A deep-sea instrument carries a cylindrical electronics case beside its hat. Two clamps hold the case and also carry the posts of an acoustic transducer.

Datum: the case's axis, X outward, Z up.
- Case Ø70, anodised and painted aluminium that must not be scratched or touch other metals.
- The clamp stands on a flat flange at Z −30, which ends at X −42.
- An M8 leg rod rises through the flange at X −65. Its own nut and washer stand about 11 mm above the flange and must stay free. A sprung nut on top of the clamp holds it down with 2,370 N.
- An M12 transducer post stands at X −40 and needs a seat for a 24 mm washer. It is screwed in 23 mm, and its springs keep a pull of 2,450 N on the thread.
- A hand may push the transducer with 125 N per clamp, in any direction, 223 mm above the case's axis.
- The hat's wall begins at X −84.
- The case must come out without disturbing leg or post.
- Sea water, 61 MPa; 60 pieces a year.

Acetal keeps the aluminium case apart from the stainless rods and does not scratch its coating. The clamp is milled from 24 mm plate, with its outline cut in one plane and the holes drilled from top and bottom.

The bore is 70.1 mm with 11 mm of wall. A 3 mm slit and an M6 pinch screw through two ears on the outer side close it, so the case slides out when that one screw is slack.

The square back reaches X −82. An inward push gives 125 × (223 + 30) = 31.6 N m at the foot, and the spring force holds 2,370 × 17 = 40 N m about that edge. Outward the lever is 23 mm, to the flange's edge; lengthwise, the case braces both clamps. A recess, Ø17 × 12.5, clears the leg's nut, so the clamp comes off separately.

The post screws into an M12 thread 26 mm deep, more than twice its diameter, because the thread is in plastic. On the 23 mm engaged, the springs' pull gives about 2,450 / (π × 12 × 23 / 2) = 5.7 MPa of shear. That is a tenth of acetal's short-term strength of about 60 MPa; it creeps under a standing pull, for which a quarter, 15 MPa, is the limit.

The part in build123d (millimetres):

```python
"""Case clamp, drawn with X outward, Y up and Z along the case's axis."""

from math import sqrt
from build123d import *

PITCH = {3: 0.5, 4: 0.7, 5: 0.8, 6: 1, 8: 1.25, 12: 1.75}  # ISO metric coarse
TAP_DRILL = {3: 2.5, 4: 3.3, 5: 4.2, 6: 5, 8: 6.8, 12: 10.2}
CLEAR = {3: 3.4, 4: 4.5, 5: 5.5, 6: 6.6, 8: 9, 12: 13.5}
LEG_X = 247
CASE_X = 312
CASE_RISE = 30
CASE_D = 70
CLAMP_T, CLAMP_R, CLAMP_BACK, CLAMP_PLAY, CLAMP_CORNER = 24, 46, -82, 0.1, 7
CLAMP_EAR, CLAMP_EAR_H, CLAMP_SLIT, PINCH_X = 62, 32, 3, 53
CLAMP_RECESS_D, CLAMP_RECESS = 17, 12.5  # the leg's nut lies in the recess
POST_X = 272
POST_M = 12
POST_TAP = 26
DOWN = (Align.CENTER, Align.CENTER, Align.MAX)


def outline(points, plane=Plane.XY):
    """A closed sketch through (u, v) or (u, v, corner radius)."""
    with BuildSketch() as sketch:
        with BuildLine():
            Polyline(*[p[:2] for p in points], close=True)
        make_face()
        for u, v, r in (p for p in points if len(p) == 3):
            fillet(sketch.vertices().sort_by_distance((u, v, 0))[0], r)
    return plane * sketch.sketch


def core_depth(m, depth):
    return depth + 3 * PITCH[m]


def tapped(m, depth):
    """Blind tapped holes at the current locations."""
    Cylinder(m / 2, depth, align=DOWN, mode=Mode.SUBTRACT)
    Cylinder(TAP_DRILL[m] / 2, core_depth(m, depth), align=DOWN, mode=Mode.SUBTRACT)


def facing(origin, z_dir, x_dir=None):
    return Plane(origin, x_dir=x_dir, z_dir=z_dir).location


def clamp_outline():
    ear = CLAMP_EAR_H / 2
    back = outline([(CLAMP_BACK, -CASE_RISE), (0, -CASE_RISE), (0, CLAMP_R), (CLAMP_BACK, CLAMP_R, CLAMP_CORNER)])
    with BuildSketch() as sketch:
        add(back)
        Circle(CLAMP_R)
        Rectangle(CLAMP_EAR, CLAMP_EAR_H, align=(Align.MIN, Align.CENTER))
        roots = [(sqrt(CLAMP_R**2 - ear**2), j * ear, 0) for j in (-1, 1)] + [(-sqrt(CLAMP_R**2 - CASE_RISE**2), -CASE_RISE, 0)]
        fillet([sketch.vertices().sort_by_distance(p)[0] for p in roots], CLAMP_CORNER - 2)
    return sketch.sketch


with BuildPart() as clamp:
    extrude(clamp_outline(), CLAMP_T / 2, both=True)
    Hole((CASE_D + CLAMP_PLAY) / 2)
    with Locations(facing((LEG_X - CASE_X, CLAMP_R, 0), (0, 1, 0))):
        Hole(CLEAR[8] / 2)
    with Locations(facing((LEG_X - CASE_X, -CASE_RISE, 0), (0, -1, 0))):
        Hole(CLAMP_RECESS_D / 2, CLAMP_RECESS)
    with Locations(facing((POST_X - CASE_X, CLAMP_R, 0), (0, 1, 0))):
        tapped(POST_M, POST_TAP)
    with Locations(facing((PINCH_X, CLAMP_EAR_H / 2, 0), (0, 1, 0))):
        Hole(CLEAR[6] / 2)
    Box(CLAMP_EAR, CLAMP_SLIT, CLAMP_T, align=(Align.MIN, Align.CENTER, Align.CENTER), mode=Mode.SUBTRACT)

result = clamp.part
```
